- Right side member of a spraying drone's frame. 300 a year, outdoors, in spray mist.
- Datum: u forward, w up from mid-height; the beam runs from u −385 to 405. Holes in top and underside are on its centreline unless an offset is given.
- Outer face, hinges, M6 at (u, w): (−361, −11), (−368, 14), (−301, 18), (−295, −2), (−268, 6); (386, −9), (378, 16), (319, −18), (313, 2), (286, −4). Screws enter from inboard.
- 24 mm cable ways right through: (−336, 9.5), (353, −6).
- Outer face, M4 clip pairs, 13 mm apart, centred at (−93, −16), (110, 11), on lines that rise forward by 15.7° and 17.7°. Label, M3: (4 ± 38, ±12).
- Inner face: crossbeams at u −370 and 390; M4 at (176, 16), (182, −18), (197, −1), (269, 19), (275, −18).
- Top: deck M5 at u −376, −345, −296, −268, 322, 350, 378; load cells at −178, 76, 3 mm inboard, each on M4 at ±18, with the tank's M6 screws coming up through them from below; post at 266, on M4 at ±17.
- Underside: leg M6 at −344, −322 (both 6 mm outboard), −298, 264, 282; 8 mm dowels at −374, 382, 3 mm inboard; M6 through-bolt at 396, 6 mm inboard.
- Peak: 405 N m bending, 363 N m twist at each hinge.

Twist decides the section. A closed box resists 363 N m where an open channel would wind up, so the beam is a 60 × 30 mm hollow extrusion in 6061-T6, sawn to 790 mm and drilled in a jig. One section along the whole length suits extrusion.

The material sits where it works. The top and bottom flanges are 6 mm, which gives bending strength and one diameter of thread for M6. The side walls are 3 mm and take rivet nuts for the M4 screws.

The 12 mm holes under the load cells pass the heads of the tank's screws and are the weakest section for bending: 405,000 N mm / 7,020 mm³ = 58 MPa.

Each hinge screw has an 11 mm hole in the inner wall, so its 10 mm head goes through and bears on a doubler inside the outer wall. The dowel seats are reamed to 7.98 mm for a press fit. Anodising protects the beam; threads and reamed holes are masked.

CAD program (build123d, mm):

```python
"""Right beam. x is u and z is w; y = 0 is the drone's centreline, so the beam's own middle lies at y = -180."""

from collections import namedtuple
from math import acos, radians, sin, tan
from build123d import *

RIGHT = -1
ENDS = ("rear", "front")
CLEAR = {3: 3.4, 4: 4.5, 5: 5.5, 6: 6.6, 8: 8.4}
BEAM_SLOPE, BEAM_Y, BEAM_W, BEAM_H = 10, 180, 30, 60
BEAM_WALL, BEAM_FLANGE = 3, 6  # the flanges are tapped, the walls take rivet nuts
FLUSH_NUT_D = 6
BEAM = Pos(100, 0, 497) * Rot(0, BEAM_SLOPE, 0)
BEAM_END = {"rear": -385, "front": 405}
BEAM_IN, BEAM_OUT, BEAM_TOP = BEAM_Y - BEAM_W / 2, BEAM_Y + BEAM_W / 2, BEAM_H / 2
CROSS_U = {"rear": BEAM_END["rear"] + BEAM_W / 2, "front": BEAM_END["front"] - BEAM_W / 2}
DECK_SCREWS_U = {"rear": (-376, -345, -296, -268), "front": (322, 350, 378)}
BULKHEAD_SCREWS = ((276, 482), (276, 448), (294, 462))
PLATE_U = 4
PLATE_SIZE = (88, 40)
POST_U = 266
POST_H = 14
POST_SCREW_Y = 187
HINGE_AT = {"rear": (-215, 566), "front": (433, 428)}
HINGE_TILT = {"rear": 5.7, "front": 7.7}
HINGE_Y = 250
ARM_OFFSET = 22
STOW_ANGLE = 1
BASE_FACE = HINGE_Y - BEAM_OUT
BASE_BOLTS = {"rear": ((-44, -13), (-44, 13), (22, -1.5), (22, -22), (50, -22)), "front": ((-44, -13), (-44, 13), (22, -1.5), (22, 20), (50, 22))}
CABLE_WAY_X, CABLE_WAY_D = -14, 24
CLIP_X = 213
CLIP_DROP = 90
CLIP_SCREW = 6.5
CLIP_REACH = BASE_FACE + ARM_OFFSET + CLIP_X * sin(radians(STOW_ANGLE))
CORNER_TIE_Y = (138, 116)
FLANGE_SCREWS = {end: (*((CROSS_U[end], y) for y in CORNER_TIE_Y), *on_side_beam) for end, on_side_beam in (
    ("rear", ((-344, 186), (-322, 186), (-298, 180))), ("front", ((282, 180), (264, 180))))}
CORNER_BOLT = (396, 174)
DOWEL_D, DOWELS = 8, {end: ((CROSS_U[end], sum(CORNER_TIE_Y) / 2), (u, 177)) for end, u in (("rear", -374), ("front", 382))}  # they carry the arms' roll across each corner
DOWEL_SEAT = DOWEL_D - 0.02  # a press fit for ISO 2338 m6 in beams and crossbeams
CELLS_U = (-178, 76)
CELL_Y = 177
CELL_SCREW = 18
BATTERY_X = 368
GUIDE_Z = 450
GUIDE_SCREWS = ((0, 19), (0, -19))
CUT = Mode.SUBTRACT
X, Y, Z = Vector(1, 0, 0), Vector(0, 1, 0), Vector(0, 0, 1)
HERE = Location()
Bore = namedtuple("Bore", "at along d depth kind", defaults=("drill",))  # kind: drill, ream, tap or blind


def point(frame, *at):
    return (frame * Pos(Vector(*at))).position


def way(frame, direction):
    return point(frame, direction) - frame.position


def four(a, b):
    return [(a, b), (-a, b), (-a, -b), (a, -b)]


def rect(x0, x1, y0, y1, r=0):
    return [(x0, y0, r), (x1, y0, r), (x1, y1, r), (x0, y1, r)]


def oblong(half_x, half_y, r, x=0, y=0):
    return rect(x - half_x, x + half_x, y - half_y, y + half_y, r)


def corners_of(corners):
    """Each corner of an outline with the ways to its neighbours and its radius."""
    spots = [Vector(c[0], c[1]) for c in corners]
    for k, c in enumerate(corners):
        yield spots[k], (spots[k - 1] - spots[k]).normalized(), (spots[(k + 1) % len(spots)] - spots[k]).normalized(), c[2] if len(c) > 2 else 0


def inset(corners, by):
    """The outline with every side moved inward."""
    turn = 1 if sum(a[0] * b[1] - a[1] * b[0] for a, b in zip(corners, [*corners[1:], corners[0]])) > 0 else -1
    moved = []
    for p, back, on, r in corners_of(corners):
        n0, n1 = Z.cross(-back) * turn, Z.cross(on) * turn
        q = p + (n0 + n1) * (by / (1 + n0.dot(n1)))
        moved.append((q.X, q.Y, r and max(r - by * (1 if on.cross(back).Z * turn > 0 else -1), 0.5)))
    return moved


def sketch(corners, axis="z", level=0):
    """A face from corners (a, b) or (a, b, radius): (x, y) across z, (x, z) across y, (y, z) across x."""
    lift = lambda p: Vector({"z": (p.X, p.Y, level), "y": (p.X, level, p.Y), "x": (level, p.X, p.Y)}[axis])
    bends = []
    for p, back, on, r in corners_of(corners):
        half = acos(max(-1, back.dot(on))) / 2
        bends.append([lift(q) for q in ((p + back * (r / tan(half)), p + (back + on).normalized() * (r / sin(half) - r), p + on * (r / tan(half))) if r else (p,))])
    edges = []
    for bend, following in zip(bends, bends[1:] + bends[:1]):
        if len(bend) == 3:
            edges.append(Edge.make_three_point_arc(*bend))
        if (following[0] - bend[-1]).length > 1e-6:
            edges.append(Edge.make_line(bend[-1], following[0]))
    return Face(Wire(edges))


def tiers(rows, axis="z", mode=Mode.ADD, at=HERE):
    """A ruled loft through (level, outline) rows."""
    loft([at * sketch(corners, axis, level) for level, corners in rows], ruled=True, mode=mode)


def pad(corners, axis, start, end, mode=Mode.ADD, draft=0, at=HERE):
    """An extrusion, narrowing by its draft from start to end."""
    if draft:
        tiers([(start, corners), (end, inset(corners, abs(end - start) * tan(radians(draft))))], axis, mode, at)
    else:
        extrude(at * sketch(corners, axis, min(start, end)), abs(end - start), dir=way(at, {"x": X, "y": Y, "z": Z}[axis]), mode=mode)


def drill(bores):
    add([Solid.make_cylinder(b.d / 2, b.depth, Plane(origin=b.at, z_dir=b.along)) for b in bores], mode=CUT)


def hand_of(end, side):
    """1 where the beam lies on the hinge's +Y: rear right and front left."""
    return -side if end == "rear" else side


def hinge_frame(end, side):
    x, z = HINGE_AT[end]
    return Pos(x, side * HINGE_Y, z) * Rot(0, -HINGE_TILT[end], 0) * Rot(0, 0, 0 if end == "rear" else 180)


def clip_frame(end, side):
    """y toward the beam, the foot on -z."""
    hand, up = hand_of(end, side), Z if end == "rear" else -Z
    return hinge_frame(end, side) * Plane(origin=(CLIP_X, hand * (BASE_FACE - CLIP_REACH), 0), x_dir=(Y * hand).cross(up), z_dir=up).location


def on_beam(frame, *at):
    p = point(BEAM.inverse() * frame, *at)
    return p.X, p.Z


PLATE_SCREWS = four(PLATE_SIZE[0] / 2 - 6, PLATE_SIZE[1] / 2 - 8)


def beam_bores(side):
    outer = lambda u, w, d, kind="drill": Bore((u, side * BEAM_OUT, w), Y * -side, d, BEAM_WALL, kind)
    inner = lambda u, w, d, kind="drill": Bore((u, side * BEAM_IN, w), Y * side, d, BEAM_WALL, kind)
    flange = lambda u, y, up, d: Bore((u, side * y, up * BEAM_TOP), Z * -up, d, BEAM_FLANGE, "tap")
    bores = []
    for end in ENDS:
        hinge = hinge_frame(end, side)
        for x, z in BASE_BOLTS[end]:  # the screw goes in through the inner wall
            bores += [outer(*on_beam(hinge, x, 0, z), CLEAR[6]), inner(*on_beam(hinge, x, 0, z), 11)]
        bores += [wall(*on_beam(hinge, CABLE_WAY_X, 0, 0), CABLE_WAY_D) for wall in (outer, inner)]
        bores += [outer(*on_beam(clip_frame(end, side), x, 0, -CLIP_DROP), FLUSH_NUT_D) for x in (-CLIP_SCREW, CLIP_SCREW)]
        bores += [flange(u, BEAM_Y, 1, 5) for u in DECK_SCREWS_U[end]]
        bores += [flange(u, y, -1, 6) for u, y in FLANGE_SCREWS[end] if y > BEAM_IN]
        bores += [Bore((u, side * y, -BEAM_TOP), Z, DOWEL_SEAT, BEAM_FLANGE, "ream") for u, y in DOWELS[end][1:]]
    bores += [Bore((CORNER_BOLT[0], side * CORNER_BOLT[1], k * BEAM_TOP), Z * -k, CLEAR[6], BEAM_FLANGE) for k in (-1, 1)]
    bores += [flange(u + k * CELL_SCREW, CELL_Y, 1, 4) for u in CELLS_U for k in (-1, 1)]
    bores += [Bore((u, side * CELL_Y, k * BEAM_TOP), Z * -k, 12, BEAM_FLANGE) for u in CELLS_U for k in (-1, 1)]
    bores += [flange(POST_U + b.at[0], BEAM_Y, 1, 4) for b in POST_BORES[:2]]
    bores += [inner(*on_beam(HERE, x, 0, z), FLUSH_NUT_D) for x, z in BULKHEAD_SCREWS]
    bores += [inner(*on_beam(HERE, BATTERY_X + x, 0, GUIDE_Z + z), FLUSH_NUT_D) for x, z in GUIDE_SCREWS]
    return bores + [outer(PLATE_U + u, w, 3, "tap") for u, w in PLATE_SCREWS if side == RIGHT]


BEAM_SECTION = ((BEAM_W / 2, BEAM_TOP, 2), (BEAM_W / 2 - BEAM_WALL, BEAM_TOP - BEAM_FLANGE, 0.5))  # outside and inside


def box_section(centre, axis, start, end):
    for outline, mode in zip(BEAM_SECTION, (Mode.ADD, CUT)):
        pad(oblong(*outline, centre), axis, start, end, mode)


POST_BORES = [*(Bore((x, 0, POST_H), -Z, CLEAR[4], POST_H) for x in (-17, 17)), Bore((0, POST_SCREW_Y - BEAM_Y, POST_H), -Z, 4, POST_H, "tap")]
side = RIGHT

with BuildPart() as beam:
    box_section(side * BEAM_Y, "x", *BEAM_END.values())
    drill(beam_bores(side))

result = beam.part
```
